- Clamps the gas manifold of a three-head vacuum pump and encloses the heads.
- Datum: gasket's top face z 0, centre plane x 0, front end y 0; housing 242 mm long.
- The manifold bears through 7 mm collars round the screws and narrow ribs, all within x ±39. It must take the whole clamping force. Widest part above the housing's deck: the gasket, 84 mm.
- Nine M4×55 socket screws, 1.2 N m: x 35, y 8/83/113/190; x −30, y 23/98/158/174/233. Their threads start at z −43, 12 mm deep.
- Housing: shoulders at z −53, deck 90 mm wide between them.
- End hoods: 3.9 mm tapping screws at x ±48, z −33. Shared outline: 400 mm side radius, 118.5 mm wide at z −93; 380 mm top radius, crest z 7.
- Handle: M5 standoffs on 1 mm washers, bases at z 7, studs 6 mm, x 0, y 8 and 234; 83 N lift.
- Needs an earth connection at the rear. 2,000 yearly.

This cover is also the pressure plate for the gasket, so it needs a stiff, flat roof as well as sides. I extrude it in 6063-T6 and mill an 80 mm wide land inside, which takes in every collar and rib of the manifold.

The roof is 6 to 7 mm thick near its crest. Counterbores leave 1.5 mm under each screw head. At 1.2 N m a screw pulls about 1.2 / (0.2 × 0.004) = 1,500 N, or 66 MPa on the 22.6 mm² under its head. That is acceptable because a collar stands directly below. This depth also puts 10.5 mm of screw into the housing.

The legs stop 0.6 mm above the housing's shoulders. If they touched, they would take force from the gasket.

The hood screws run in 3.1 mm ports that are slit open on the inside, so the section has no closed hollow. The handle studs get 5 mm of thread. A solid bead along one leg takes the M4 earth screw.

The part in CadQuery (millimetres):

```python
"""Cover. The gasket's top face, z 0 in the brief, is at z 183 here; x and y are the same."""

import math
import cadquery as cq

length, half_w, side_r, top_r = 242, 59.25, 400, 380
axis_z = 90
seam_z = 130
ceiling_z = 183
top_z = 190
seam_gap = 0.6
wall = 4
skim, land_w = 0.5, 80  # deck and shoulders, and the cover's legs and the land in its ceiling, are milled
top_grooves, top_groove_w, top_groove_z = (-13.5, 0, 13.5), 6, 189
head_screws = [(35, y) for y in (8, 83, 113, 190)] + [(-30, y) for y in (23, 98, 158, 174, 233)]
head_screw_z = 184.5
head_cbore_d = 8
hood_screws = [(-48, 150), (48, 150)]
pilot_d = 3.1
cover_earth, earth_thread = (-50, 137), 9  # in the rear end
pitches = {3: 0.5, 4: 0.7, 5: 0.8, 6: 1}
post_screw_y = 8
spot_face_d = 10.5


def tan(degrees):
    return math.tan(math.radians(degrees))


def tapped(d, depth, origin):
    """A blind thread along -y from origin, drilled three pitches deeper."""
    core, end = (d - pitches[d]) / 2, -depth - 3 * pitches[d]
    return (
        cq.Workplane("XY", origin=origin)
        .polyline([(0, 0), (d / 2, 0), (d / 2, -depth), (core, -depth), (core, end), (0, end - core / tan(70))])
        .close()
        .revolve(360, (0, 0, 0), (0, 1, 0))
    )


def barrel(inset, z0, z1):
    """The outline of what lies between the two bowed sides, from z0 to z1."""

    def side_x(z):
        return half_w - side_r + math.sqrt((side_r - inset) ** 2 - (z - axis_z) ** 2)

    mid = (z0 + z1) / 2
    return (
        cq.Workplane("XY")
        .moveTo(side_x(z0), z0)
        .threePointArc((side_x(mid), mid), (side_x(z1), z1))
        .lineTo(-side_x(z1), z1)
        .threePointArc((-side_x(mid), mid), (-side_x(z0), z0))
        .close()
        .val()
    )


cover_section = (
    cq.Sketch()
    .face(barrel(0, seam_z + seam_gap - skim, top_z + 1))
    .push([(0, top_z - top_r)])
    .circle(top_r, mode="i")
    .reset()
    .face(barrel(wall, seam_z, ceiling_z + skim), mode="s")
    .vertices()
    .fillet(1)
    .reset()
)

grooves = (
    cq.Workplane("XZ")
    .pushPoints([(x, top_groove_z + 1) for x in top_grooves])
    .rect(top_groove_w, 2)
    .extrude(-length)
    .edges("|Y")
    .fillet(0.5)
)

post_screws = [(0, post_screw_y), (0, length - post_screw_y)]

cover = (
    cq.Workplane("XZ")
    .placeSketch(cover_section)
    .extrude(-length)
    # the land in the ceiling
    .pushPoints([(0, ceiling_z + skim)])
    .rect(land_w, 2 * skim)
    .extrude(-length)
    # bosses for the earth and the hood's screws
    .pushPoints([cover_earth])
    .circle(4)
    .extrude(-length)
    .pushPoints(hood_screws)
    .circle(4.5)
    .extrude(-length)
    .pushPoints(hood_screws)
    .circle(pilot_d / 2)
    .extrude(-length, combine="cut")
    # slots from the pilot holes inwards
    .pushPoints([(0, hood_screws[1][1])])
    .rect(2 * hood_screws[1][0], 1.6)
    .extrude(-length, combine="cut")
    # the legs' milled ends
    .pushPoints([(0, seam_z + seam_gap / 2)])
    .rect(140, seam_gap)
    .extrude(-length, combine="cut")
    .cut(grooves)
)

cover = (
    cover.copyWorkplane(cq.Workplane("XY", origin=(0, 0, top_z)))
    .pushPoints(head_screws)
    .cboreHole(4.5, head_cbore_d, top_z - head_screw_z, 10)
    .pushPoints(post_screws)  # spot faces down to the groove's floor
    .cboreHole(5, spot_face_d, top_z - top_groove_z, 10)
    .cut(tapped(4, earth_thread, (cover_earth[0], length, cover_earth[1])))
)

result = cover
```
